- Adapter between a wheel gearmotor and the bearing flange of a robotic mower's wheel drive. All positions are from the axle.
- Gearmotor: 36 mm body, 100 mm long, 0.6 kg, hanging free behind the plate. Centring pilot 20 mm across and 2 mm high; four M3 threads, 7 mm deep, on a 28 mm circle at 45 degrees. Its 8 mm shaft fits closely in the H7 bore of the wheel's spindle, which runs in the flange's bearings.
- Flange: 68 × 44 mm outside, with a pocket that takes the plate, 2 mm deep and 62.2 × 38.2 mm at its floor. Four M4 bolts on a 50 × 26 mm rectangle pass through it and the plate into the chassis, where the plate rests on four 10 mm pads.
- Torque on the wheel: 7 N m at most, in both directions.
- Inside a sealed joint, with some damp.
- 16,000 a year.

It is a flat part with nine holes, wanted 16,000 times a year, so it is stamped in a progressive die. Galvanised sheet needs no coating afterwards, and damp is all it meets.

Thickness is 2 mm, the height of the gear's pilot, so the pilot is held over its full length and doesn't stand out. The M3 screws sit 14 mm from the axle and share 7 N m / (4 × 14 mm) = 125 N each. On a 3 mm screw in 2 mm steel that is 21 MPa, which a soft sheet carries easily. The M4 bolts are further out and see about 62 N each.

The pilot bore is 20.2 mm, so the pilot places the gearmotor in the plate to 0.1 mm and the 3.4 and 4.5 mm screw holes stay loose. The shaft in the spindle's bore does the fine centring: the plate has about 0.1 mm of play all round in the flange's pocket, and follows the shaft until the M4 bolts are tight. The narrowest bridge, between pilot bore and M3 hole, is 2.2 mm, still more than the sheet's thickness, so it punches cleanly. The outline is 62 × 38 mm with 5 mm corners, which leaves 3.75 mm outside the bolt holes.

The part in FreeCAD (millimetres):

```python
"""Motor plate."""

import math
import FreeCAD as App
import Part
from FreeCAD import Vector

SIDES = (-1, 1)
GEAR_PILOT = 20
GEAR_PCD = 28
PLATE = (62, 38)
PLATE_THICK = 2
FLANGE_BOLTS = (50, 26)
BOLT_CLEAR = 4.5


def polar(r, degrees):
    return r * math.cos(math.radians(degrees)), r * math.sin(math.radians(degrees))


def flange_bolts():
    return [(a * FLANGE_BOLTS[0] / 2, b * FLANGE_BOLTS[1] / 2) for a in SIDES for b in SIDES]


def gear_screws():
    return [polar(GEAR_PCD / 2, 45 + 90 * k) for k in range(4)]


def make_motor_plate():
    plate = Part.makeBox(*PLATE, PLATE_THICK, Vector(-PLATE[0] / 2, -PLATE[1] / 2, 0))
    corners = [e for e in plate.Edges if e.BoundBox.ZLength > PLATE_THICK / 2]
    plate = plate.makeFillet(5, corners)

    holes = [(0, 0, GEAR_PILOT / 2 + 0.1)]
    holes += [(x, y, 1.7) for x, y in gear_screws()]
    holes += [(x, y, BOLT_CLEAR / 2) for x, y in flange_bolts()]
    return plate.cut([Part.makeCylinder(r, PLATE_THICK + 2, Vector(x, y, -1)) for x, y, r in holes])


result = make_motor_plate()
Part.show(result)
```
